- Squeezes a copper contact's two leaves onto a switch blade, with about 9 N on each face including the copper's own share.
- Datum: the blade's turning axis; x across the blade, y along it, z toward the leaves' tips.
- Contact: a U from y−27 to y−38, underside of its web at z−16, sides at x±6.5. Above, the leaves close in to x±1.7 between z−5 and z2.5, then flare. The 2 mm blade pushes each out by 0.1 mm.
- Below the web stands an insulating fin, top at z−16.2, with a notch 10.8 mm long and 0.6 mm deep.
- Insulating walls at x±13.4. At two of a switch's six contacts, one wall is only 11.5 mm from the middle.
- The blade enters and leaves 10,000 times, in dry air.
- Quantity: 300,000 a year.

A U of hard spring strip, 0.6 mm thick and 10 mm wide, fits round the contact from outside. Its web lies under the copper's web and drops into the fin's notch, which keeps it from creeping along the blade.

The arms stand 1 mm clear of the contact's sides, then lean in and touch only the leaves. They are formed 0.37 mm inside each leaf's free position. With the blade's 0.1 mm, each arm bends by 0.47 mm. The force is an estimate, to be measured.

Even if the steel gave all 9 N, its lever is 15.6 mm and the stress in the web is 9 x 15.6 / 0.6 = 234 MPa. That is low for hard strip, so 10,000 operations shouldn't tire it.

The tips flare outward so that a smooth bend, not a cut edge, bears on each leaf. The clip slides on along y, over the contact's end at y−27, with each arm held open by at least 0.4 mm. Bends have an inside radius of 2.4 mm, four thicknesses, and run across the grain. The part is stamped, tumbled and phosphated.

The model, in CadQuery:

```python
"""Jaw spring. Drawn about CLIP_PINCH into each leaf of the jaw, the copper contact that it squeezes."""

import math

import cadquery as cq

BLADE_T = 2
JAW_T, JAW_DROP, JAW_START, JAW_L, JAW_HALF, JAW_PINCH = 0.8, 16, 27, 11, 6.1, 0.1
CLIP_T, CLIP_W, CLIP_PINCH = 0.6, 10, 0.35  # with JAW_PINCH, about 9 N on each face of a blade: 0.6 N m of drag from a switch's six greased contacts together


def folded(plane, points, t, r):
    """Section of a strip, t thick, folded along a centre line with inside radius r."""
    points = [cq.Vector(x, y) for x, y in points]
    runs = [(b - a).normalized() for a, b in zip(points, points[1:])]
    normals = [cq.Vector(-d.y, d.x) for d in runs]

    def bends(offset):
        """Start, middle and end of each bend, on the line offset to the left."""
        arcs = []
        for corner, d, n0, n1 in zip(points[1:], runs, normals, normals[1:]):
            radius = math.copysign(r + t / 2, d.dot(n1) * -1)  # positive for a left turn
            centre = corner + (n0 + n1) * (radius / (1 + n0.dot(n1)))
            arcs.append([centre - n * (radius - offset) for n in (n0, (n0 + n1).normalized(), n1)])
        return arcs

    left = bends(t / 2)
    right = [arc[::-1] for arc in reversed(bends(-t / 2))]
    start, end = points[0] + normals[0] * (t / 2), points[-1] + normals[-1] * (t / 2)
    back = points[-1] - normals[-1] * (t / 2)
    last = points[0] - normals[0] * (t / 2)

    section = plane.moveTo(start.x, start.y)
    for a, b, c in left:
        section = section.lineTo(a.x, a.y).threePointArc((b.x, b.y), (c.x, c.y))
    section = section.lineTo(end.x, end.y).lineTo(back.x, back.y)
    for a, b, c in right:
        section = section.lineTo(a.x, a.y).threePointArc((b.x, b.y), (c.x, c.y))
    return section.lineTo(last.x, last.y).close()


def mirrored(half):
    """A centre line that runs from the tip of one leg to the tip of the other."""
    return [(-x, y) for x, y in reversed(half)] + list(half)


web, half = -JAW_DROP - CLIP_T / 2, JAW_HALF + JAW_T / 2 + CLIP_T / 2 + 1
touch = BLADE_T / 2 - JAW_PINCH + JAW_T + CLIP_T / 2 - CLIP_PINCH - 0.5  # the bend's radius takes 0.48 of the last 0.5 back
result = folded(
    cq.Workplane("XZ").workplane(offset=JAW_START + (JAW_L - CLIP_W) / 2),
    mirrored([(half, web), (half, -9.5), (touch, -1), (touch + 1.6, 2.2)]),
    CLIP_T,
    4 * CLIP_T,
).extrude(CLIP_W)
```
